A curved ASA fairing, 1,262 mm long and 5 mm thick, needs something inside each long edge by which it can be screwed to an aluminium rail. Please design that piece; we use 40 a year.

Datum is the middle of the section on the hull axis. The rail's upper face lies 10 mm above the axis and reaches from 218 to 258 mm off centre. Other parts lie on it out to 231 mm off centre. The fairing's inside radius is 261.5 mm. Four M6 screws with 12 mm washers go down into the rail, 240 mm off centre, at 146.5 and 439.5 mm fore and aft. They are tightened to 0.7 N m only.

Ring frames take up the space beyond 625 mm fore and aft.

In the sun the fairing grows 3 mm a metre more than the rail, and it must not buckle. The piece stays on the fairing for good.

Heat decides this piece. I bond it to the fairing, so it should grow with it: I use ASA too, routed from 8 mm sheet. A laser would melt the edge that takes the glue, and ASA gives off hydrogen cyanide when it burns.

The outermost screws lie 439.5 mm from the middle, where the fairing moves 0.44 x 3 = 1.3 mm against the rail. The screw holes are therefore slots, 10 mm long and 6.6 wide, which give a 6 mm screw 2 mm either way. The low torque lets the washers slide.

The strip lies flat on the rail. Its outer edge, 8 mm high, is glued to the inside of the skin, and reaches 260.9 mm off centre, where its upper corner meets the curve.

The inner edge is at 232 mm, 1 mm clear of the other parts on the rail. That leaves 8 mm from the screw's centre, enough for the 12 mm washer.

It is 1,244 mm long, and so stops 3 mm short of the ring frames at each end.

The part in CadQuery (millimetres):

```python
"""Long strip. z = 0 is the middle of its thickness, 14 mm above the hull axis; x runs along the hull and y off centre, both from the datum."""

import math
import cadquery as cq

HULL_R = 266.5
SKIN = 5
JOINTS = (1530, 2480, 3430, 4730, 5570)  # stations of the five bands
LONG = JOINTS[3] - JOINTS[2]
COVER_SCREWS = (4, 293)  # count and pitch on each side
SCREW_LINE = 0.9  # the cover screws stand at this share of the skin's radius
STRIP_T, STRIP_IN, STRIP_SHORT = 8, 232, 56  # bonded screw strips inside the fairings
STRIP_SLOT = 10  # a fairing grows 3 mm a metre more than the frame in the sun
RAIL_T = 20
RAIL_TOP = RAIL_T / 2
CLEAR = {3: 3.4, 4: 4.5, 5: 5.5, 6: 6.6, 8: 9, 10: 11}


def row_of(count, pitch):
    return [(k - (count - 1) / 2) * pitch for k in range(count)]


screw_y = round(SCREW_LINE * HULL_R)

# Where a screw strip's upper edge meets the inside of the skin.
strip_edge = math.sqrt((HULL_R - SKIN) ** 2 - (RAIL_TOP + STRIP_T) ** 2)

length = LONG

strip = (
    cq.Workplane("XY")
    .moveTo(0, (strip_edge + STRIP_IN) / 2)
    .rect(length - STRIP_SHORT, strip_edge - STRIP_IN)
    .pushPoints([(x, screw_y) for x in row_of(*COVER_SCREWS)])
    .slot2D(STRIP_SLOT, CLEAR[6])
    .extrude(STRIP_T / 2, both=True)
)

result = strip
```
